Design the skid that joins the front and rear leg on one side of a 107 kg spraying drone. 800 a year.

Datum: midway between the two feet, on their axis. Heights run up the skid's own plane, which leans inward 13 degrees. The leg tops are at ±269 mm, 456 mm up. From there each leg runs down and outward at 27.5 degrees to the plane's upright. It enters a socket of 30.4 mm bore for 62 mm. A bolt in an 8 mm sleeve crosses it 34 mm from the top, level and square to the leg. A second sleeved bolt, 280 mm from the top, holds a cross brace on the side away from the datum; its saddle needs 60 mm of straight leg.

Rubber feet, 82 mm long with a 28.8 mm bore, stretch on at ±300 mm. Only they should touch the ground. A hard landing puts 526 N up through each foot. Washing water must not stay inside.

Sockets and feet both suit a 30 mm round tube, so one continuous length can form both legs and the run between them, with no joints. I use 6063 with a 1.5 mm wall, bent soft, then aged to T6, drilled and powder coated.

Eight bends all have a 60 mm radius, so one bending die makes them. Between the feet the tube rises 104 mm in an arch, which keeps it off the ground. Each low run has about 111 mm of straight tube for the 82 mm foot.

The worst section is the brace hole, 98 mm outboard of the foot: 526 N x 98 mm is 52 N m. With the 8.2 mm hole taken out of the outer fibres, that gives about 90 MPa, against a yield of at least 170. The bend further out has a longer lever but no hole, and sees less.

A 5 mm hole under each low run, just inboard of the foot, drains the tube.

CAD program (CadQuery, mm):

```python
"""Skid."""

import math
import cadquery as cq

SIDES = (1, -1)

SKID_D, SKID_WALL, SKID_BEND, SKID_LEAN = 30, 1.5, 60, 13
SKID_CORNERS = [(269, 456), (439, 129), (402, 0), (220, 0), (122, 104)]  # x and height along the lean, from the leg's top
SKID_PATH = [*SKID_CORNERS, *[(-x, z) for x, z in reversed(SKID_CORNERS)]]
LEG_BOLT_AT = 34
BRACE_AT = 280
LEG_SLEEVE_HOLE = 8.2
SKID_DRAIN_X, SKID_DRAIN_D = 252, 5  # under each low run, beside its foot

# the upright skid's directions, seen from the leaning one
LEAN = math.radians(SKID_LEAN)
UP = cq.Vector(0, math.sin(LEAN), math.cos(LEAN))
LEFT = cq.Vector(0, math.cos(LEAN), -math.sin(LEAN))


def on_leg(length, end=1):
    """The point of the skid that far down from a leg's top."""
    (x0, z0), (x1, z1) = SKID_CORNERS[:2]
    share = length / math.dist(*SKID_CORNERS[:2])
    return cq.Vector(end * (x0 + share * (x1 - x0)), 0, z0 + share * (z1 - z0))


LEG_WAY = on_leg(1) - on_leg(0)
LEG_FRONT = LEG_WAY.cross(LEFT).normalized()  # square to the leg and to the brace
LEG_BOLT_WAY = LEG_WAY.cross(UP).normalized() * -1  # level, square to the leg


def bent_path(points, radius):
    """A polyline in XZ with its corners rounded."""
    points = [cq.Vector(x, z, 0) for x, z in points]
    path = cq.Workplane("XZ").moveTo(points[0].x, points[0].y)
    for before, corner, after in zip(points, points[1:], points[2:]):
        back = (before - corner).normalized()
        on = (after - corner).normalized()
        half = back.getAngle(on) / 2
        start = corner + back * (radius / math.tan(half))
        middle = corner + (back + on).normalized() * (radius / math.sin(half) - radius)
        end = corner + on * (radius / math.tan(half))
        path = path.lineTo(start.x, start.y).threePointArc((middle.x, middle.y), (end.x, end.y))
    return path.lineTo(points[-1].x, points[-1].y).wire()


def drill(axis_point, outward, d, depth):
    """A drill that enters the tube from outside, towards its axis."""
    return cq.Solid.makeCylinder(d / 2, depth + 0.5, axis_point + outward * (SKID_D / 2 + 0.5), outward * -1)


skid = (
    cq.Workplane(cq.Plane(origin=on_leg(0), xDir=(0, 1, 0), normal=LEG_WAY))
    .circle(SKID_D / 2)
    .circle(SKID_D / 2 - SKID_WALL)
    .sweep(bent_path(SKID_PATH, SKID_BEND))
)

for end in SIDES:
    for at, way in ((LEG_BOLT_AT, LEG_BOLT_WAY), (BRACE_AT, LEG_FRONT)):
        outward = cq.Vector(end * way.x, way.y, way.z)
        skid = skid.cut(drill(on_leg(at, end), outward, LEG_SLEEVE_HOLE, SKID_D + 0.5))
    skid = skid.cut(drill(cq.Vector(end * SKID_DRAIN_X, 0, 0), UP * -1, SKID_DRAIN_D, 2 * SKID_WALL))

result = skid
```
